An operator stands at a free-standing console to run a welding robot. This is its side wall; the left and right ones are the same.

- Between the walls, on a panel leaning back about 20°, sit a monitor 312 mm high and, below it, a strip of controls 86 mm high.
- Keyboard desk 0.9 to 1.1 m above the floor, with room for the toes beneath.
- Front, back, hood, desk and floor sheets are welded between the two walls and follow their outline.
- It stands unanchored on a rough workshop floor that is swept daily.
- The installer may need to bring an extra cable in through either side.
- At most 750 mm deep and 1,700 mm high.
- 120 a year. Hands touch the edges.

The outline does the designing here, since all other sheets follow it. The desk sheet lies at 986 mm, sunk 100 mm below the wall's edge, which runs 295 mm from front to back at 1,086 mm. Behind it the panel rises 467 mm along its slope, enough for the 312 mm monitor above the 86 mm strip. Below the desk, the front stands back 198 mm for the operator's feet. Overall the wall is 667 mm deep and 1,526 mm high.

Its foot is cut out to leave two legs 95 mm high. They let a broom pass under the body and stand on a rough floor better than a long edge. They widen from 45 to 80 mm toward the top.

For the extra cable there is a knock-out of 90 × 104 mm, held by two tabs 6 mm wide, so no one has to saw on site.

Laser-cut 2 mm DC01 needs no bend, so one blank serves both sides. Edges are brushed to a 0.3 mm break.

The model, in build123d:

```python
"""Console side."""

from build123d import *

CUT = Mode.SUBTRACT
EDGE_BREAK = 0.3  # on the cut edges of plates and panels that a hand meets
SHEET_T = 2
CONSOLE_BACK, CONSOLE_FRONT, CONSOLE_TOP, CONSOLE_BROW = 428, -41, 1526, 213
DESK_Z, DESK_BACK, DESK_FRONT, DESK_DEPTH, CHIN_Z = 1086, 56, -239, 100, 834
LEG_H, LEG_TOP, LEG_TIP = 95, 80, 45
KNOCKOUT, KNOCKOUT_AT = (90, 104), (198, 888)


def middle(span):
    return (span[0] + span[1]) / 2


def brush_flat(sheet, edge):
    """Breaks the cut edges on both faces of a flat piece; with no edge, it stays as the laser leaves it."""
    if edge:
        chamfer(sheet.edges().filter_by(Axis.Z, reverse=True), edge)


DESK_FLOOR = DESK_Z - DESK_DEPTH


def legs(width):
    """What is cut away between two legs, in a panel whose foot is y = 0."""
    with BuildSketch(mode=Mode.PRIVATE) as gap:
        Polygon((width / 2 - LEG_TIP, 0), (width / 2 - LEG_TOP, LEG_H), (LEG_TOP - width / 2, LEG_H), (LEG_TIP - width / 2, 0), align=None)
        fillet(gap.vertices().group_by(Axis.Y)[-1], 10)
    return gap.sketch


edge = EDGE_BREAK

with BuildPart() as side:
    with BuildSketch():
        Polygon((CONSOLE_BACK, 0), (CONSOLE_BACK, CONSOLE_TOP), (CONSOLE_BROW, CONSOLE_TOP), (DESK_BACK, DESK_Z), (DESK_FRONT, DESK_Z), (DESK_FRONT, DESK_FLOOR), (CONSOLE_FRONT, CHIN_Z), (CONSOLE_FRONT, 0), align=None)
        fillet(vertices(), 2 * SHEET_T)
        add(Pos(middle((CONSOLE_FRONT, CONSOLE_BACK)), 0) * legs(CONSOLE_BACK - CONSOLE_FRONT), mode=CUT)
        with BuildSketch(mode=CUT):  # a knock-out on two tabs
            with Locations(KNOCKOUT_AT):
                RectangleRounded(*KNOCKOUT, 30)
                RectangleRounded(KNOCKOUT[0] - 4, KNOCKOUT[1] - 4, 28, mode=CUT)
                Rectangle(6, 2 * KNOCKOUT[1], mode=CUT)
    extrude(amount=SHEET_T)
    brush_flat(side, edge)

result = side.part
```
